A submarine's claw has two jaws on parallel links. Two equal plates, one on each side, carry the links' fixed pivots and join them to the wrist. Design that plate.

Datum: the plate's back edge at the wrist, and the centreline.
- Wrist block: 74 mm wide, 36 mm long, 28 mm thick between the plates; four M5 threads, 10 and 27 mm from the datum, 15 mm either side.
- Pivots, 126 mm from the datum: turning shafts of 12 mm at 49 mm either side; pins of 8 mm at 82 mm either side.
- Round the pivots and forward of them, links sweep past 6.2 mm outside the wrist block's faces, so nothing may stand higher there.
- Loads: 20 kg at the jaw tips, 296 mm from the datum, whichever way the wrist is turned; up to 3.2 kN on each pivot, shared by both plates.
- Sea water. Every kilogram here loads the arm.

Quantity: two a year.

Weight at the end of an arm costs lifting force, so the plate is aluminium 6061-T6, painted against the sea. It is milled from 6 mm plate, because its pivots, pockets and countersinks all need cutting anyway.

It is as wide as the wrist block at the back and flares to 188 mm at the pivots, which leaves 8 mm of plate outside the outer holes. Two panels are sunk 1.5 mm into the outer face, where stress is low, to save weight.

The outer holes are the smallest, so they see the highest pressure: 1,600 / (8 × 6) = 33 MPa on each. The load at the tips bends both plates in their plane in front of the wrist block with 196 × 260 / (2 × 6 × 74² / 6) = 5 MPa. With the wrist turned a quarter, it bends them across their thickness, which is worse. Each plate then carries 98 N at the pivots, 90 mm in front of the block; reckoned as 4.5 mm thick over its whole width, it sees 98 × 90 / (74 × 4.5² / 6) = 35 MPa. The load's reach beyond the pivots pulls one plate and pushes the other, 34 mm apart, which adds 196 × 170 / 34 / (74 × 4.5) = 3 MPa. The alloy yields at about 240 MPa.

Four countersunk screws keep the outer face smooth, so that no line catches on their heads; the links stay well in front of them. The shafts turn directly in reamed aluminium, which saves bushes but will wear, so the plates unscrew for renewal.

CAD program (FreeCAD, mm):

```python
"""Claw plate."""

import FreeCAD as App
import Part
from FreeCAD import Vector

SIDES = -1, 1
CLAW_ROOT = 429
CLAW_PIVOT = 555
CLAW_PLATE_T = 6
NECK_L, NECK_W, PIVOT_YS = 36, 74, (49, 82)
CLAW_PIN_D = 8
FINGER_SHAFT_D = 12
CLAW_SCREWS = [(CLAW_ROOT + x, side * 15) for x in (10, 27) for side in SIDES]
Z = Vector(0, 0, 1)


def outline(corners, z=0):
    """A face through corners (x, y) at height z."""
    points = [Vector(x, y, z) for x, y in corners]
    return Part.Face(Part.makePolygon([*points, points[0]]))


def upright_edges(shape):
    """The edges of an extruded outline that run from its bottom to its top."""
    middle = (shape.BoundBox.ZMin + shape.BoundBox.ZMax) / 2
    return [e for e in shape.Edges if abs(e.CenterOfMass.z - middle) < 0.01]


def drill(part, d, spots, way, depth, sink=0):
    """Holes from each spot along way, with a 90 degree countersink of diameter sink."""
    part = part.cut([Part.makeCylinder(d / 2, depth, Vector(*at), way) for at in spots])
    if sink:
        part = part.cut([Part.makeCone(sink / 2, d / 2, (sink - d) / 2, Vector(*at), way) for at in spots])
    return part


def make_claw_plate():
    """Its outer face, with two sunk panels, looks up. x is measured from the arm's lift axis, so the datum edge lies at x = 429."""
    edge = [(CLAW_ROOT, NECK_W / 2), (CLAW_ROOT + NECK_L + 8, NECK_W / 2), (CLAW_PIVOT - 8, PIVOT_YS[1] + 12), (CLAW_PIVOT + 11, PIVOT_YS[1] + 12)]
    p = outline([*edge, *[(x, -y) for x, y in edge[::-1]]]).extrude(Z * CLAW_PLATE_T)
    p = p.makeFillet(9, [e for e in upright_edges(p) if e.CenterOfMass.x > CLAW_ROOT + 1])

    panels = []
    for side in SIDES:
        corners = [(CLAW_ROOT + NECK_L + 2, side * 4), (CLAW_PIVOT - 12, side * 4), (CLAW_PIVOT - 12, side * 78), (CLAW_ROOT + NECK_L + 2, side * 24)]
        panel = outline(corners, CLAW_PLATE_T - 1.5).extrude(Z * 1.5)
        panels.append(panel.makeFillet(6, upright_edges(panel)))
    p = p.cut(panels)

    p = drill(p, 5.5, [(x, y, CLAW_PLATE_T) for x, y in CLAW_SCREWS], -Z, CLAW_PLATE_T, sink=11.4)
    for y, d in zip(PIVOT_YS, (FINGER_SHAFT_D + 0.1, CLAW_PIN_D)):
        p = drill(p, d, [(CLAW_PIVOT, side * y, 0) for side in SIDES], Z, CLAW_PLATE_T)
    return p


result = make_claw_plate()
Part.show(result)
```
